The case body of a power module. Datum: centre of the heat sink face, mm.

- Outline 93 × 20; a cover closes it from z = 20.5, and from z = 22 beyond y = 31.
- Baseplate 17.8 × 90.8 × 3, sealed to the case; circuit 16 × 62 on it.
- Steel bushes at y = ±40, z 3 to 7.5: 10.5 across, with an 8.7 neck from z 4.2 to 6.3. M5 screws with 10 mm washers clamp them; the case must carry none of that force.
- 9 cm³ of gel is poured to z = 13.6 and swells 0.9 cm³ when hot. It needs free air above it. Hard resin covers the rest to z = 18.3 and must not lift.
- A block 16.4 × 5 rests at z = 13.4, centred at y = −29.8.
- Terminals pull up with 100 N.
- Flame class V-0, 85 °C, insulating.
- 200,000 a year.

Glass-filled PBT, class V-0, is injection moulded round the two bushes. The 16.6 × 64.8 mm chamber widens both up and down from a waist at z = 12.4, so the mould needs no slides. Side walls are about 1.5 mm.

The feet end at z = 7, 0.5 mm below the bush tops, and stay 0.1 mm clear of the baseplate, so the screws clamp only metal. Plastic fills the necks. Even if one bush took the whole 100 N, it would press 100 / 27 mm² = 3.7 MPa. Gussets tie the feet to the body.

A skirt surrounds the plate with 0.2 mm play and starts 0.2 mm above the sink. A rebate 0.4 mm high takes the seal.

Inside, a dam from the waist to z = 19 keeps resin off a 7.1 × 48.2 mm shaft, where the gel rises 900 / 342 = 2.6 mm. A 0.7 mm ledge, 50 mm long, keys the resin down. Two ribs carry the block.

CAD program (build123d, mm):

```python
"""Housing."""

from build123d import *

LENGTH, WIDTH, HEIGHT = 93, 20, 30
MOUNT_D, MOUNT_YS = 6.3, (-40, 40)
AC_Y, PITCH = 25, 20
PLUS_Y = AC_Y - PITCH
BASE_W, BASE_L, BASE_T, BASE_R, BASE_PLAY = 17.8, 90.8, 3, 1.5, 0.2
RECESS_W, RECESS_L = BASE_W + 2 * BASE_PLAY, BASE_L + 2 * BASE_PLAY
SEAL_L = 68
SEAL_T = 0.4
BUSH_D, BUSH_H, MOUTH_CUT, BUSH_EDGE = 10.5, 4.5, 0.5, 0.2
NECK_D, COLLAR_T, SEAT_D, SPIGOT_D, SPIGOT_L, SINK_DEPTH = 8.7, 1.2, 7.6, 7.3, 2.8, 1
DRAFT, WALL, PLAY, CORNER_R, INNER_R, EDGE_R = 0.5, 1.6, 0.1, 2, 0.8, 0.3
SKIRT_Z, FOOT_Z, TOE_Z, SEAM_Z, STEP_Z = 0.2, 7, 11.4, 20.5, 22
BODY_L, STEP_Y, STEP_LEAN, FOOT_W, FOOT_R = 67, 31, 0.3, 16.2, 0.5
ROOM_W, ROOM_L, WAIST_Z, RIB_T, REST_X, REST_Z = 16.6, 64.8, 12.4, 1, 4.5, 13.4
LEDGE_Z = 15.2
LEDGE_W = 0.7
LEDGE_L = 50
DAM_X = 0
DAM_Y = -17
DAM_Z = 19
DAM_T = 1.2
TAB_Y = -29.8
CARRIER_L = 5
CARRIER_H = 3.2


def chamber():
    """The room inside the housing; it opens both ways from the waist, where the mould's halves meet."""
    with BuildPart() as room:
        with BuildSketch(Plane.XY.offset(WAIST_Z)):
            RectangleRounded(ROOM_W, ROOM_L, INNER_R)
        extrude(amount=WAIST_Z, both=True, taper=-DRAFT)
    return room.part


def make_bush():
    """A hollow rivet, flared into the baseplate's countersink. Its shoulder, at z = 0 here and z = 3 in the case, bears the mounting screw's force."""
    bore, spigot = MOUNT_D / 2, SPIGOT_D / 2
    knee = SINK_DEPTH - BASE_T + (SEAT_D - SPIGOT_D) / 2
    flare = SPIGOT_L + knee
    with BuildPart() as bush:
        with BuildSketch(Plane.XZ) as section:
            Polygon((bore, knee), (bore + flare, -SPIGOT_L), (spigot + flare, -SPIGOT_L), (spigot, knee), (spigot, 0),
                    (BUSH_D / 2, 0), (BUSH_D / 2, BUSH_H), (bore, BUSH_H), align=None)
            chamfer(section.vertices().group_by(Axis.Y)[-1].sort_by(Axis.X)[0], MOUTH_CUT)
            fillet(section.vertices().group_by(Axis.Y)[-1].sort_by(Axis.X)[-1], BUSH_EDGE)
            with Locations((BUSH_D / 2, BUSH_H / 2)):
                Rectangle(BUSH_D - NECK_D, BUSH_H - 2 * COLLAR_T, mode=Mode.SUBTRACT)
        revolve(axis=Axis.Z)
    return bush.part


end, toe, bush = BODY_L / 2, LENGTH / 2, make_bush()
with BuildPart() as housing:
    with BuildSketch(Plane.XY.offset(SKIRT_Z)):
        RectangleRounded(WIDTH, LENGTH, CORNER_R)
    extrude(amount=HEIGHT, taper=DRAFT)
    # Sloping gussets and the stepped seam
    with BuildSketch(Plane.YZ):
        Polygon((-toe, 0), (toe, 0), (toe, TOE_Z), (end, STEP_Z), (STEP_Y + STEP_LEAN, STEP_Z),
                (STEP_Y, SEAM_Z), (-end, SEAM_Z), (-toe, TOE_Z), align=None)
    extrude(amount=WIDTH, both=True, mode=Mode.INTERSECT)
    fillet(housing.edges().filter_by_position(Axis.Z, TOE_Z, SEAM_Z - 1), EDGE_R)
    # A foot between each pair of gussets
    with BuildSketch(Plane.XY.offset(STEP_Z)):
        with GridLocations(0, BODY_L + WIDTH, 1, 2):
            RectangleRounded(FOOT_W, WIDTH, INNER_R)
    extrude(amount=FOOT_Z - STEP_Z, taper=DRAFT, mode=Mode.SUBTRACT)
    floor = housing.edges().filter_by_position(Axis.Z, FOOT_Z - 0.01, FOOT_Z + 0.01)
    fillet(floor.filter_by_position(Axis.Y, CORNER_R - toe, toe - CORNER_R), FOOT_R)
    add(chamber(), mode=Mode.SUBTRACT)
    # Recess that leaves the baseplate to the bushes' shoulders, rebate for the seal and coring under the feet
    with BuildSketch():
        RectangleRounded(RECESS_W, RECESS_L, BASE_R)
    extrude(amount=BASE_T + PLAY, mode=Mode.SUBTRACT)
    with BuildSketch(Plane.XY.offset(BASE_T)):
        Rectangle(RECESS_W, SEAL_L)
    extrude(amount=SEAL_T, mode=Mode.SUBTRACT)
    with BuildSketch(Plane.XY.offset(BASE_T)):
        with Locations(*[(0, y) for y in MOUNT_YS]):
            RectangleRounded(FOOT_W, toe - end - 2 * WALL, INNER_R)
            Circle(BUSH_D / 2 + WALL, mode=Mode.SUBTRACT)
    extrude(amount=FOOT_Z - WALL - BASE_T, mode=Mode.SUBTRACT)
    # The feet are moulded round the bushes and fill their necks
    with Locations(*[(0, y, BASE_T) for y in MOUNT_YS]):
        Hole(SPIGOT_D / 2)
        add(bush, mode=Mode.SUBTRACT)
    # Dam round the air shaft
    side, far = (ROOM_W + RIB_T) / 2, (ROOM_L + RIB_T) / 2
    with BuildSketch(Plane.XY.offset(WAIST_Z)):
        Polygon((DAM_X, DAM_Y), (side, DAM_Y), (side, DAM_Y + DAM_T), (DAM_X + DAM_T, DAM_Y + DAM_T),
                (DAM_X + DAM_T, far), (DAM_X, far), align=None)
    extrude(amount=DAM_Z - WAIST_Z, taper=DRAFT)
    # Ledge beside the terminals' legs, which keys the resin down
    with BuildSketch(Plane.XY.offset(LEDGE_Z)), Locations((-ROOM_W / 2, PLUS_Y)):
        Rectangle(2 * LEDGE_W, LEDGE_L)
    extrude(amount=RIB_T, taper=DRAFT)
    # Rests and guides for the tab carrier
    with BuildSketch(Plane.XY.offset(WAIST_Z)):
        with Locations((0, TAB_Y - RIB_T / 2)), GridLocations(2 * REST_X, 0, 2, 1):
            Rectangle(WALL, CARRIER_L)
    extrude(amount=REST_Z - WAIST_Z, taper=DRAFT)
    with BuildSketch(Plane.XY.offset(WAIST_Z)):
        with Locations((0, TAB_Y + (CARRIER_L + RIB_T) / 2 + PLAY)), GridLocations(ROOM_W, 0, 2, 1):
            Rectangle(WALL, RIB_T)
    extrude(amount=REST_Z + CARRIER_H - WAIST_Z, taper=DRAFT)

result = housing.part
```
